If the control fails, a robot's elbow must be halted mechanically. A lug on one link then strikes this block on the other link, from either side.

Datum: joint axis; z = 0 at the aluminium casting's face.

- Contact comes when the lug's middle is 29° from the block's. The lug's flanks lean 14° from its own middle line.
- Two acetal buffers, 10 mm thick and 9 mm wide, soften the blow. Each is held by one M3 screw and must be replaceable.
- Force: 29 kN along the circle of 51.5 mm radius, about 13 mm above the face.
- Free ring for the block: radius 45.5 to 57 mm, up to 26 mm high.
- The casting is 29 mm thick here, but only 19 mm at the ring's inner edge. At least 7 mm must remain.
- The casting takes M4 screws only.

A force of 29 kN would shear M4 screws, so the casting itself has to hold the block. Its foot is an arc 9.8 mm wide, sunk 11 mm into a pocket with 0.1 mm of play on each side. Four M4 screws, at 34° and 46° to either side, only keep it down.

A horn rises 24 mm from the foot's middle. Its ends are parallel to the radii at ±15°, half a buffer's thickness inside them. As 15° + 14° = 29°, the lug's flank lands flat on the buffer.

Between the ends the horn is about 17 mm long. The force comes square to an end, so 15° off the horn's length: 28 kN bends it lengthwise and 7.5 kN outward. At a corner of its root the two add up to 28,000 × 13 / (9.8 × 17² / 6) + 7,500 × 13 / (17 × 9.8² / 6) = 1,130 MPa. That calls for 42CrMo4, hardened and tempered to about 44 HRC, which yields near 1,300 MPa. The margin is thin, so the root has a 1 mm radius.

Everything is milled, drilled and tapped before hardening, but the foot's sides and ends keep 0.2 mm of stock, which is milled off afterwards. Quenching can warp the arc by more than its 0.1 mm of play.

The part in FreeCAD (millimetres):

```python
"""J2 stop block."""

import math
import FreeCAD as App
import Part
from FreeCAD import Vector

PITCH = {3: 0.5, 4: 0.7, 5: 0.8, 6: 1, 10: 1.5, 12: 1.75}  # ISO metric coarse
CLEAR = {3: 3.4, 4: 4.5, 5: 5.5, 6: 6.6, 10: 11}
LEAD_IN = 0.5


def ring_of(circle, count, start=0):
    """Points on a bolt circle."""
    return [Vector(circle / 2 * math.cos(a), circle / 2 * math.sin(a), 0) for a in (math.radians(start + k * 360 / count) for k in range(count))]


J2_STOP = dict(radius=51.5, width=10, height=24, foot=11, lean=15, buffer=(9, 10), screw=4, counterbore=(7.5, 4.5), screws=(34, 46))
STOP = dict(play=0.1, root=1)
BUFFER_SCREW = dict(below_top=8, thread=5)  # M3; its head lies deeper than the buffer is crushed


def stop_screws(stop, middle=0):
    """The screws of a stop block whose middle lies at that angle."""
    return [ring_of(2 * stop["radius"], 1, middle + side * angle)[0] for side in (-1, 1) for angle in stop["screws"][::side]]


CENTRE = [Vector(0, 0, 0)]


def rounds(points, d, z0, z1, plane=App.Placement()):
    """Cylinders between two heights over a plane."""
    return [Part.makeCylinder(d / 2, abs(z1 - z0), Vector(p.x, p.y, min(z0, z1))).transformed(plane.toMatrix()) for p in points]


def holes(shape, points, d, z0, z1, plane=App.Placement()):
    for hole in rounds(points, d, z0, z1, plane):
        shape = shape.cut(hole)
    return shape


def blind_threads(shape, points, d, z0, z1, plane=App.Placement()):
    """Threads from z0 to z1, drilled two pitches deeper."""
    shape = holes(shape, points, d, z0, z1, plane)
    return holes(shape, points, d - PITCH[d], z0, z1 + math.copysign(2 * PITCH[d], z1 - z0), plane)


def stop_foot(stop, inset=0.0):
    """The curved foot of a stop block, and its pocket, on the +x side of the joint."""
    radius = stop["radius"]
    half = stop["width"] / 2 - inset
    end = stop["screws"][-1]
    outer = [ring_of(2 * (radius + half), 1, a)[0] for a in (-end, 0, end)]
    inner = [ring_of(2 * (radius - half), 1, a)[0] for a in (-end, 0, end)]
    tips = [ring_of(2 * radius, 1, side * end)[0] + ring_of(2 * half, 1, side * (end + 90))[0] for side in (-1, 1)]
    arcs = [
        Part.Arc(outer[0], outer[1], outer[2]),
        Part.Arc(outer[2], tips[1], inner[2]),
        Part.Arc(inner[2], inner[1], inner[0]),
        Part.Arc(inner[0], tips[0], outer[0]),
    ]
    return Part.Face(Part.Wire([arc.toShape() for arc in arcs]))


def buffer_seats(stop):
    """The horn's two ends, each with its origin at the buffer's screw, y up and z toward the lug."""
    seats = []
    for side in (-1, 1):
        lean = App.Placement(Vector(0, 0, 0), App.Rotation(Vector(0, 0, 1), side * stop["lean"]))
        axes = App.Rotation(Vector(-side, 0, 0), Vector(0, 0, 1), Vector(0, side, 0), "ZXY")
        origin = Vector(stop["radius"], -side * stop["buffer"][1] / 2, stop["height"] - BUFFER_SCREW["below_top"])
        seats.append(lean * App.Placement(origin, axes))
    return seats


stop = J2_STOP

foot = stop_foot(stop, STOP["play"])
foot.translate(Vector(0, 0, -stop["foot"]))
block = foot.extrude(Vector(0, 0, stop["foot"] + stop["height"]))
block = block.makeChamfer(LEAD_IN, [e for e in block.Edges if abs(e.CenterOfMass.z + stop["foot"]) < 1e-3])

# down to the foot, with a rounded root
floor = BUFFER_SCREW["below_top"] - stop["height"]
step = Part.makeBox(stop["radius"], 2 * stop["height"], stop["radius"], Vector(-stop["radius"] / 2, floor, 0))
root = [e for e in step.Edges if (e.CenterOfMass - Vector(0, floor, 0)).Length < 1e-3]
step = step.makeFillet(STOP["root"], root)

for end in buffer_seats(stop):
    block = block.cut(step.transformed(end.toMatrix()))
    block = blind_threads(block, CENTRE, 3, 0, -BUFFER_SCREW["thread"], end)
block = holes(block, stop_screws(stop), CLEAR[stop["screw"]], 0, -stop["foot"])
block = holes(block, stop_screws(stop), stop["counterbore"][0], 0, -stop["counterbore"][1])

result = block.removeSplitter()
Part.show(result)
```
